- Joins the middle beam of a load rack to a side rail. Three such bars lie on each side.
- The gap between beam and rail is 425 mm. Both are steel, 40 mm high, and the bar must be flush with them above and below. Datum: the bar's inner end, at the middle beam.
- When a vehicle lifts the rack, flat pads carry the outer bars from below, from the datum out to 225 mm. Beyond that the bar is free.
- Worst load: the whole 500 kg lies on the two side rails, off centre. The most loaded of the four lifted bars then takes 2.0 kN at the rail's middle, 445 mm from the datum.
- Indoors. The rack is a welded unit, and its weight counts against the payload.
- 1,200 a year.

The bar works as a cantilever beyond the pad's edge: 2.0 kN × 220 mm = 440 N·m. Rectangular tube set on edge, 40 mm high, 30 mm wide and 2 mm thick, has about 2,760 mm³. That gives 160 MPa, about two thirds of what S235 bears, from a bar that weighs under 1 kg.

The 40 mm height makes it flush with the rails. The narrower 30 mm width saves weight where height does the work.

It is sawn square to 425 mm and welded at both ends, with no other shaping. Welding closes the tube, so a 4 mm hole in the middle of the underside lets the hot air out. There it doesn't collect dirt. On a lifted bar it lies over the pad, 12.5 mm inside the pad's edge, where the bending is greatest. The hole leaves about 2,520 mm³ there, so the stress rises to 175 MPa, three quarters of what S235 bears, and the bar still holds. The powder coat goes on after the whole rack is welded.

CAD program (FreeCAD, mm):

```python
"""Rack cross bar."""

import FreeCAD as App
import Part
from FreeCAD import Vector

WELD_VENT = 4
RACK_W = 960
RACK_TUBE = 40
RACK_BAR = 30
RACK_WALL = 2
RACK_R = 4
RACK_BAR_L = (RACK_W - RACK_BAR) / 2 - RACK_TUBE


def rounded_bar(width, height, r, length):
    """A solid bar along x with rounded long edges, centred."""
    box = Part.makeBox(length, width, height, Vector(-length / 2, -width / 2, -height / 2))
    return box.makeFillet(r, [e for e in box.Edges if e.BoundBox.XLength > length / 2])


def tube(width, height, wall, r, length):
    """A length of hollow section along x, centred."""
    outer = rounded_bar(width, height, r, length)
    inner = rounded_bar(width - 2 * wall, height - 2 * wall, r - wall, length)
    return outer.cut(inner)


def wall_holes(stock, points, d, height, wall, below=False):
    """Holes through the top or the bottom wall of the tube."""
    z = -height / 2 if below else height / 2
    depth = wall + 1
    for x, y in points:
        stock = stock.cut(Part.makeCylinder(d / 2, 2 * depth, Vector(x, y, z - depth)))
    return stock


length = RACK_BAR_L

bar = tube(RACK_BAR, RACK_TUBE, RACK_WALL, RACK_R, length)
bar = wall_holes(bar, [(0, 0)], WELD_VENT, RACK_TUBE, RACK_WALL, below=True)

result = bar
Part.show(result)
```
